Background: the last bulkhead in a drone's tail cone holds the rear of the fin and of two shelves. One is needed per aircraft, 60 a year.

Measured from the cone's axis, z up:
- The cone's inside is round, about 75 mm in radius, and narrows aft. Along each side runs a bonded strip, 1 mm thick, from z = −16 to 16.
- Each shelf ends in a tab 26 mm wide and 4 mm thick, on the midplane, with undersides at z = 30 and z = −46.
- The fin is 40 mm thick here and comes down through the top to z = 46. Its lowest rib is 6 mm thick and has a mortise 26.4 mm across and 4.4 mm along the body.
- The fin pulls or pushes with 563 N at that mortise.
- Three 4 mm motor leads pass at z = −12, 16 to 28 mm to port.
- Water must run past along the bottom.

Everything here meets in one flat plane, so a plate is enough. I laser-cut it from 4 mm plywood, which glues well to the rib and shelves, and varnish it against damp.

A 48 mm gap through the top clears the fin by 4 mm a side. On its floor stands a tenon, 26 mm wide and 6 mm high, with a 1 mm tapered lead-in. Its glued sides have 60 × 6 = 360 mm², so 563 N is 1.6 MPa.

The beam under it is 28 mm deep, with the upper shelf's slot in the middle and 12 mm of wood above and below. Even as a free beam over the 104 mm opening it sees 563 × 104 / 4 / 521 mm³ = 28 MPa.

The leads pass through the 48 mm high opening between the two beams. The sides are relieved for the strips, and a notch at the bottom drains water.

The part in build123d (millimetres):

```python
"""Stern frame, drawn lying flat: x runs to port, y up from the cone's axis, and z forward from the rear face."""

import math
from functools import cache
from typing import NamedTuple
from build123d import *

BOND = 0.15  # glue line against a skin
SLOT_PLAY = 0.2  # round the shelves' tabs, and above and below the side strips
PLY = 4
THICK_PLY = 6
BODY_ROWS = [  # the body's outside: y (here aft from the nose), half width, height above the axis, depth below it
    (0, 0, 0, 0),
    (60, 74, 68, 66),
    (330, 168, 176, 154),
    (700, 213, 228, 203),
    (1100, 220, 210, 214),
    (1650, 164, 158, 158),
    (2000, 92, 92, 92),
    (2230, 50, 50, 50),
]
SHELL = 1.9
FLANGE_X, FLANGE_ROOM = 134, 2
FLANGE = 1.2


class Panel(NamedTuple):
    """A tapered surface along x, with its trailing edge on the x axis. Camber shifts thickness from the lower to the upper side."""

    root: float
    tip: float
    root_chord: float
    tip_chord: float
    spar_y: float
    lead_y: float
    spar_z: float = 0
    camber: float = 0

    def chord(self, x):
        return self.root_chord + (self.tip_chord - self.root_chord) * (abs(x) - self.root) / (self.tip - self.root)


FIN = Panel(46, 650, 440, 260, spar_y=-200, lead_y=-172)
FIN_TENON = 26
TENON_LEAD_IN = 1


class Frame(NamedTuple):
    y: float
    thick: float
    ring: float
    bond: float = BOND  # less where the body's taper opens the glue line

    @property
    def back(self):
        return self.y + self.thick

    @property
    def middle(self):
        return self.y + self.thick / 2


STERN_FRAME = Frame(2075, PLY, 20, 0.05)
SHELF_Z = 30
LOW_SHELF_Z = -46
SHELF_BEAM = (18, FIN.root)
LOW_BEAM = (-58, -30)
TAB_X, FRONT_TAB, REAR_TAB = 28, 14, 26  # a shelf has two tabs in front and one behind, which enters this frame
STRIP = 1
STRIP_LAP = 16
BODY_LINES = Edge.make_spline([Vector(row[1:]) for row in BODY_ROWS], parameters=[math.sqrt(row[0]) for row in BODY_ROWS])


def quarter(start, corner, end):
    """Control points of a quarter ellipse from start to end."""
    return [Vector(point) + (Vector(corner) - Vector(point)) * pull for point, pull in ((start, 0), (start, 0.5523), (end, 0.5523), (end, 0))]


@cache
def girth(y, depth=0.0):
    """Half width, height and depth of the body at y, on the surface that lies depth under the outside."""
    lines, sizes = BODY_LINES.geom_adaptor(), []
    for step in range(-40, 41):
        angle = math.radians(step * 2.2)
        point = lines.Value(math.sqrt(max(y + depth * math.sin(angle), 0)))
        sizes.append([size - depth * math.cos(angle) for size in point.Coord()])
    return tuple((min if depth > 0 else max)(column) for column in zip(*sizes))


def oval(half_width, height, below):
    with BuildSketch() as section:
        with BuildLine():
            for x, z in ((half_width, height), (-half_width, height), (-half_width, -below), (half_width, -below)):
                Bezier(*quarter((x, 0), (x, z), (0, z)))
        make_face()
    return section.sketch


def frame_sizes(station, depth):
    return [min(pair) for pair in zip(girth(station.y, depth), girth(station.back, depth))]


def tabs(scale, front):
    """Middle and width of the tabs at one end of a tray."""
    return [(side * TAB_X * scale, FRONT_TAB * scale) for side in (1, -1)] if front else [(0, REAR_TAB * scale)]


def tray_slots(z, scale, *ends):
    return [(x, z + PLY / 2, width, PLY) for front in ends for x, width in tabs(scale, front)]


REAR = False
station = STERN_FRAME
beams = [SHELF_BEAM, LOW_BEAM]
slots = tray_slots(SHELF_Z, 1, REAR) + tray_slots(LOW_SHELF_Z, 1, REAR)
holes = ()
pads = ()
gap = (24, FIN.root)
tenon = FIN_TENON
under_flange = False
notch = True

sizes = frame_sizes(station, SHELL + station.bond)
with BuildSketch() as openings:
    add(oval(*(size - station.ring for size in sizes)))
    for x, z, width, height in [*pads, *((0, (low + high) / 2, 500, high - low) for low, high in beams)]:
        with Locations((x, z)):
            Rectangle(width, height, mode=Mode.SUBTRACT)
with BuildSketch() as relief:
    Rectangle(2 * (FLANGE_X + FLANGE_ROOM), 300, align=(Align.CENTER, Align.MIN))
    add(oval(*frame_sizes(station, SHELL + FLANGE + 2 * BOND)), mode=Mode.SUBTRACT)
half_width, *heights = frame_sizes(station, SHELL + STRIP + BOND + station.bond)
with BuildSketch() as seam:
    Rectangle(500, 2 * (STRIP_LAP + SLOT_PLAY))
    add(oval(half_width, min(heights), min(heights)), mode=Mode.SUBTRACT)
with BuildPart() as ring:
    with BuildSketch():
        add(oval(*sizes))
        add(seam.sketch, mode=Mode.SUBTRACT)
        for opening in openings.faces().filter_by(lambda face: face.area > 900):
            add(opening, mode=Mode.SUBTRACT)
        if under_flange:
            add(relief.sketch, mode=Mode.SUBTRACT)
        if gap:
            with Locations((0, gap[1])):
                Rectangle(2 * gap[0], 300, align=(Align.CENTER, Align.MIN), mode=Mode.SUBTRACT)
        if tenon:
            with Locations((0, gap[1] + THICK_PLY)):
                Rectangle(tenon, THICK_PLY, align=(Align.CENTER, Align.MAX))
                Trapezoid(tenon, TENON_LEAD_IN, 45, align=(Align.CENTER, Align.MIN))
        for x, z, width, height in slots:
            with Locations((x, z)):
                Rectangle(width + SLOT_PLAY, height + SLOT_PLAY, mode=Mode.SUBTRACT)
        for x, z, d in [*holes, *[(0, -sizes[2], 12)] * notch]:  # the notch lets water run past along the bottom
            with Locations((x, z)):
                Circle(d / 2, mode=Mode.SUBTRACT)
    extrude(amount=station.thick)

result = ring.part
```
